Please design the body of a spring cylinder that helps a robot's shoulder. It rocks on two pivots while a rod pulls out of its front. Take the pivot axis as x = 0 and the rod's line as x.

The pivots are 40 mm pins in flanged bushes, 44 mm outside and 24 mm long, whose flanges bear on faces at y = ±165. The ears that hold them stand 342 mm apart.

Inside, three nested springs push forward with 22 kN together. Their outside diameters are 246, 194 and 150 mm, their bores 206, 162 and 126 mm, and their front ends lie at x = 258, 250 and 242. A 246 mm piston goes in from the rear; its front runs from x = −133 to +83.

The rod guide has a 56 mm pilot and an 88 mm flange, seated at x = 271 by four M6 on 70. A lid closes the rear at x = −150 with eight M8 on 268. Quantity: 1,500 a year.

The springs push the front floor away from the pivots, so the barrel between them is in tension. With 12 mm walls that is only 22,000 / (π × 274 × 12) = 2 MPa, and castability sets the wall. Barrel, floor and pivot bosses in one sand casting of iron need no welds.

The barrel is 286 mm outside and 262 mm inside, 8 mm clear of the largest spring all round. The floor rises in steps of 8 mm. Each step stands inside one spring's bore to centre it, and the first two also seat the next spring.

The mouth is bored to 250 mm to pass the piston. The pivot bosses swell from about 83 mm at their ends to about 100 mm at the barrel. The case is cast lying down, then mouth, guide seat and pivots are machined. A 6 mm hole at the bottom drains and vents it, and an M10 thread on top takes an eye bolt. A standard M10 eye bolt has about 17 mm of thread: in a hole tapped only 12 mm deep its collar would stand some 5 mm off the boss, and the eye could bend or break under load. So the thread is 20 mm deep, in a boss that stands 17 mm off the barrel and is wide enough on top for the collar. That leaves 3 mm of metal under the drill's point.

CAD program (FreeCAD, mm):

```python
"""Balancer case."""

import math
import FreeCAD as App
import Part
from FreeCAD import Vector

DRAFT = 2
STOCK = 4  # left on a casting's machined faces
LEAD_IN = 0.8  # chamfer at bores, spigots and shaft ends
PITCHES = {3: 0.5, 4: 0.7, 5: 0.8, 6: 1, 8: 1.25, 10: 1.5, 12: 1.75, 16: 2, 20: 2.5, 24: 3}  # ISO 261, coarse
RIGHT, LEFT, FORE, AFT, UP, DOWN = (0, -1, 0), (0, 1, 0), (1, 0, 0), (-1, 0, 0), (0, 0, 1), (0, 0, -1)


def facing(way, x=0, y=0, z=0):
    """The plane through (x, y, z) that looks along way."""
    x_dir, z_dir = Vector(*(LEFT if way[0] else FORE)), Vector(*way)
    return App.Placement(Vector(x, y, z), App.Rotation(x_dir, z_dir.cross(x_dir), z_dir, "ZXY"))


def offset(plane, distance):
    """The plane, moved along its normal."""
    return plane * App.Placement(Vector(0, 0, distance), App.Rotation())


def polar(radius, angle):
    return radius * math.cos(math.radians(angle)), radius * math.sin(math.radians(angle))


def bolt_circle(count, d, start=0):
    return tuple(polar(d / 2, start + 360 * k / count) for k in range(count))


def outline(corners):
    """A face in the XZ plane through corners (x, z) or (x, z, radius)."""
    points = [Vector(corner[0], 0, corner[1]) for corner in corners]
    bends = []
    for k, corner in enumerate(corners):
        p = points[k]
        if len(corner) == 2:
            bends.append((p, p, []))
            continue
        radius = corner[2]
        back = (points[k - 1] - p).normalize()
        ahead = (points[(k + 1) % len(points)] - p).normalize()
        half = back.getAngle(ahead) / 2
        start = p + back * (radius / math.tan(half))
        end = p + ahead * (radius / math.tan(half))
        middle = p + (back + ahead).normalize() * (radius / math.sin(half) - radius)
        bends.append((start, end, [Part.Arc(start, middle, end).toShape()]))
    edges = []
    for k, (start, end, arc) in enumerate(bends):
        edges += [Part.LineSegment(bends[k - 1][1], start).toShape(), *arc]
    return Part.Face(Part.Wire(edges))


def turned(profile, plane=App.Placement()):
    """The profile (r, z) or (r, z, radius), revolved about the plane's normal."""
    body = outline(profile).revolve(Vector(0, 0, 0), Vector(0, 0, 1), 360)
    return body.transformed(plane.toMatrix())


def boss(d, plane, height, edge=3):
    """A round drafted boss, d across at the plane."""
    slope = math.tan(math.radians(DRAFT))
    return turned([(0, 0), (d / 2, 0), (d / 2 - height * slope, height, edge), (0, height)], plane)


def leaning_ends(start, end, reach):
    """A block between two levels of Z, whose faces there lean away from a parting at y = 0."""
    start, end = start + 0.2, end - 0.2
    lean = reach * math.tan(math.radians(1.1))
    corners = [(-reach, start + lean), (0, start), (reach, start + lean),
               (reach, end - lean), (0, end), (-reach, end - lean)]
    points = [Vector(-2 * reach, y, z) for y, z in corners]
    return Part.Face(Part.makePolygon(points + points[:1])).extrude(Vector(4 * reach, 0, 0))


def lying(profile, plane):
    """A revolved body whose axis lies in a level parting: both end faces lean away from it."""
    reach = max(point[0] for point in profile) + 5
    start, end = min(point[1] for point in profile), max(point[1] for point in profile)
    body = turned(profile).common(leaning_ends(start, end, reach))
    return body.transformed(plane.toMatrix())


def faced(plane, d, rise=STOCK + 2):
    """The cut for a round flat face, d across, cut down through rise."""
    return turned([(0, 0), (d / 2, 0), (d / 2, rise), (0, rise)], plane)


def bored(plane, d, depth):
    """The cut for a seat with a lead-in at its mouth."""
    r = d / 2
    return turned([(0, -depth), (r, -depth), (r, -LEAD_IN), (r + LEAD_IN, 0), (0, 0)], plane)


def drilled(plane, spots, d, depth, pitch=0):
    """The cuts for drilled holes, or for tapped ones where there is a pitch."""
    r, drill = d / 2, (d - pitch) / 2
    drill_depth = depth + 3 * pitch
    point = drill * math.tan(math.radians(20))
    profile = [(0, -drill_depth - point), (drill, -drill_depth)]
    if pitch:
        profile += [(drill, -depth), (r, -depth)]
    profile += [(r, 0), (0, 0)]
    return [turned(profile, plane * App.Placement(Vector(x, y, 0), App.Rotation())) for x, y in spots]


CENTRE = ((0, 0),)


def tapped(plane, spots, size, depth):
    return drilled(plane, spots, size, depth, PITCHES[size])


TRUNNION_D = 40
TRUNNION_SPAN = 330
BALANCER_D, BALANCER_WALL, BALANCER_REAR, BALANCER_FRONT, BALANCER_FLOOR = 286, 12, -150, 274, 258
SPRINGS = {"Outer spring": (20, 246), "Middle spring": (16, 194), "Inner spring": (12, 150)}  # wire, outside diameter
SPRING_BORES = [outside - 2 * wire for wire, outside in SPRINGS.values()]
FLOOR_STEP = 8
GUIDE_SEAT, GUIDE_D, GUIDE_SCREWS = facing(FORE, BALANCER_FRONT - 3), 56, bolt_circle(4, 70, 45)
BUSH_LENGTH = 24
BALANCER_EYE = facing(UP, 95, 0, BALANCER_D / 2 + 17)  # for an eye bolt with 17 of thread, over the centre of gravity
BALANCER_MOUTH = facing(AFT, BALANCER_REAR)
BALANCER_MOUTH_D = 250
BALANCER_SCREWS = bolt_circle(8, 268, 22.5)
BALANCER_DRAIN = facing(DOWN, -62, 0, -BALANCER_D / 2 - 18)  # it vents the case too
BALANCER_CUTS = [
    faced(BALANCER_MOUTH, BALANCER_D + 8, 12),
    bored(BALANCER_MOUTH, BALANCER_MOUTH_D, 34),
    faced(GUIDE_SEAT, 92),
    bored(GUIDE_SEAT, GUIDE_D, GUIDE_SEAT.Base.x - BALANCER_FLOOR + 3 * FLOOR_STEP + 1),
]
for way in (LEFT, RIGHT):
    face = offset(facing(way), TRUNNION_SPAN / 2)
    BALANCER_CUTS += [faced(face, 96, rise=8), bored(face, TRUNNION_D + 4, BUSH_LENGTH + 1)]
BALANCER_HOLES = [
    *tapped(BALANCER_MOUTH, BALANCER_SCREWS, 8, 16),
    *tapped(GUIDE_SEAT, GUIDE_SCREWS, 6, 14),
    *drilled(BALANCER_DRAIN, CENTRE, 6, 32),
    *tapped(BALANCER_EYE, CENTRE, 10, 20),
]


def balancer_case_body():
    r, end = BALANCER_D / 2, TRUNNION_SPAN / 2 + STOCK
    body = lying([(0, BALANCER_REAR - 6), (r, BALANCER_REAR - 6), (r, BALANCER_FRONT, 24), (0, BALANCER_FRONT)], facing(FORE))
    trunnions = lying([(0, -end), (40, -end), (56, -120), (56, 120), (40, end), (0, end)], facing(LEFT))
    drain = boss(44, offset(BALANCER_DRAIN, -30), 30, edge=6)
    eye = boss(34, offset(BALANCER_EYE, -22), 22)  # its flat top takes the eye bolt's collar
    return body.fuse(trunnions).fuse(drain).fuse(eye).removeSplitter()


def balancer_case_core():
    r, mouth = BALANCER_D / 2 - BALANCER_WALL, BALANCER_MOUTH_D / 2 - STOCK
    steps = [(bore / 2 - 2.5, BALANCER_FLOOR - FLOOR_STEP * (k + up)) for k, bore in enumerate(SPRING_BORES) for up in (0, 1)]
    eye = GUIDE_D / 2 - STOCK
    return turned([(0, BALANCER_REAR - 80), (mouth, BALANCER_REAR - 80), (mouth, BALANCER_REAR + 26), (r, BALANCER_REAR + 40), (r, BALANCER_FLOOR, 6),
                   *steps, (eye, steps[-1][1]), (eye, BALANCER_FRONT + 60), (0, BALANCER_FRONT + 60)], facing(FORE))


case = balancer_case_body().cut(balancer_case_core())
for cut in BALANCER_CUTS + BALANCER_HOLES:
    case = case.cut(cut)

result = case
Part.show(result)
```
